This guard shields the front of a running robot's right shank from kerbs, stairs and falls. Positions are in mm from the knee axis at the leg's midplane, with x forward, y left and z up.

The shank frame's front face is at x 44 and 52 wide, with M3 threads at y 0, z −84 and −236. On the outer side its knee plate and the root of that plate fill y −26 to −42 down to z −118, reaching forward to x 44. Two ankle drives behind the face come forward to x 37, and their cranks turn beside the leg at y ±27 to ±34, no further forward than x 20. The guard must come off by itself for repair, and 100 are needed a year in dry, dusty service.

A blow should bend the guard before it reaches the frame, so the shell stands off. At mid-shin its front is at x 57; with a 2.2 mm wall that leaves nearly 11 mm of free space ahead of the frame.

The sides, up to 37 mm from the midplane, wrap back to between x 24 and 30 over most of the length. That covers the frame's corners and the front of the drives and stays ahead of the cranks.

On the outer side this wall would run into the knee plate. I cut it away there down to z −118.6, which leaves a 0.6 mm gap. The plate's front edge stays bare there from about y −33 out to −42, so a knock on that strip lands on the frame itself. To cover it, the guard's front must be widened there to y −43, standing off from the plate as it does from the frame's front face.

Two posts, 10.5 mm in diameter, reach back to the frame. M3 x 8 screws sit in wells on 2.5 mm floors, so 5.5 mm of each screw reaches into the frame, and two screws from the front free the guard.

The material is PA12, printed from powder. It takes knocks without cracking easily, and the curved shell with its posts needs no mould.

The part in CadQuery (millimetres):

```python
"""Right shin guard."""

import math
import cadquery as cq

UPPER_DRIVE_Z = -118
WALL, SEAM = 2.2, 0.6  # printed shells, and the gap between two of them
POST_D, WELL_D, WELL_FLOOR = 10.5, 6.6, 2.5  # screw wells of the shells
CLEAR = {3: 3.4}
SHANK_FRONT = 44
SHIN_SPOTS = [(SHANK_FRONT, 0, z) for z in (-84, -236)]
SHIN_ROWS = [(-292, -40, 34, -33, 33, 5), (-250, -44, 51, -34, 34, 5), (-200, -44, 54, -36, 36, 4.5), (-125, -46, 57, -37, 37, 4), (-58, -44, 54, -36, 36, 4.5)]


def polar(r, angle):
    return r * math.cos(math.radians(angle)), r * math.sin(math.radians(angle))


def rounded(a, b, c, r):
    """Start, middle and end of the arc that rounds corner b between a and c."""
    at = cq.Vector(*b)
    u, v = (cq.Vector(*a) - at).normalized(), (cq.Vector(*c) - at).normalized()
    half = u.getAngle(v) / 2
    marks = at + u * (r / math.tan(half)), at + (u + v).normalized() * (r / math.sin(half) - r), at + v * (r / math.tan(half))
    return [(p.x, p.y) for p in marks]


def section(z, x0, x1, y0, y1, n):
    points = []
    for k in range(24):
        c, s = polar(1, 187.5 + 15 * k)
        r = (abs(c) ** n + abs(s) ** n) ** (-1 / n)
        points.append(cq.Vector((x0 + x1 + (x1 - x0) * r * c) / 2, (y0 + y1 + (y1 - y0) * r * s) / 2, z))
    return cq.Wire.assembleEdges([cq.Edge.makeSpline(points, periodic=True, parameters=list(range(25)))])


def even(rows):
    """Rows at even steps, on curves that pass through the given ones without overshooting."""
    steps = [math.hypot(b[0] - a[0], max(abs(v - u) for u, v in zip(a[1:5], b[1:5]))) for a, b in zip(rows, rows[1:])]
    rates = [[(v - u) / h for u, v in zip(a, b)] for a, b, h in zip(rows, rows[1:], steps)]
    slopes = [rates[0], *([2 * p * q / (p + q) if p * q > 0 else 0 for p, q in zip(a, b)] for a, b in zip(rates, rates[1:])), rates[-1]]
    out, count = [], min(max(round(sum(steps) / 14), 8), 26)
    for i in range(count):
        s, k = i * sum(steps) / (count - 1), 0
        while k < len(steps) - 1 and s > steps[k]:
            s, k = s - steps[k], k + 1
        t, h = s / steps[k], steps[k]
        out.append([(1 + 2 * t) * (1 - t) ** 2 * a + t * (1 - t) ** 2 * h * p + t * t * (3 - 2 * t) * b + t * t * (t - 1) * h * q
                    for a, b, p, q in zip(rows[k], rows[k + 1], slopes[k], slopes[k + 1])])
    return out


def skin(rows, inset=0.0, past=1.0):
    """A smooth solid through rows. With an inset it is the room inside, and runs past its open ends."""
    if inset:
        near = [(rows[max(k - 1, 0)], rows[min(k + 1, len(rows) - 1)]) for k in range(len(rows))]
        rows = [[r[0], *(r[i] + inset * math.hypot(1, (b[i] - a[i]) / (b[0] - a[0])) * (1 if i % 2 else -1) for i in range(1, 5)), r[5]] for r, (a, b) in zip(rows, near)]
        rows[0][0] -= past
        rows[-1][0] += past
    return cq.Workplane(obj=cq.Solid.makeLoft([section(*r) for r in even(rows)]))


def rod(spot, start, diameter, length):
    """A cylinder along +x, from a height over a screw's place on the frame."""
    x, y, z = spot
    return cq.Workplane("YZ", origin=(x + start, y, z)).circle(diameter / 2).extrude(length)


def wells(body, spots, within):
    """Posts from a shell down to the frame, each with a well for the head of its screw."""
    for spot in spots:
        body = (
            body.union(rod(spot, 0, POST_D, 110).intersect(within), clean=False)
            .cut(rod(spot, WELL_FLOOR, WELL_D, 120), clean=False)
            .cut(rod(spot, -1, CLEAR[3], 6), clean=False)
        )
    return body


def make_left_shin_guard():
    top, knee_bend, ankle_bend, bottom = (30, -40), (24, -168), (27, -240), (10, -300)
    upper = rounded(top, knee_bend, ankle_bend, 200)
    lower = rounded(knee_bend, ankle_bend, bottom, 60)
    side = (
        cq.Workplane("XZ")
        .moveTo(*top)
        .lineTo(*upper[0])
        .threePointArc(upper[1], upper[2])
        .lineTo(*lower[0])
        .threePointArc(lower[1], lower[2])
        .lineTo(*bottom)
        .lineTo(90, -300)
        .lineTo(90, -40)
        .close()
        .extrude(90, both=True)
    )
    # beside the knee plate
    knee = (
        cq.Workplane("XY", origin=(0, 0, UPPER_DRIVE_Z - SEAM))
        .box(SHANK_FRONT + SEAM, 90, SEAM - UPPER_DRIVE_Z, centered=False)
    )
    shell = skin(SHIN_ROWS).cut(skin(SHIN_ROWS, WALL)).intersect(side).cut(knee)
    return wells(shell, SHIN_SPOTS, skin(SHIN_ROWS, WALL / 2))


left = make_left_shin_guard()

result = left.mirror("XZ")
```
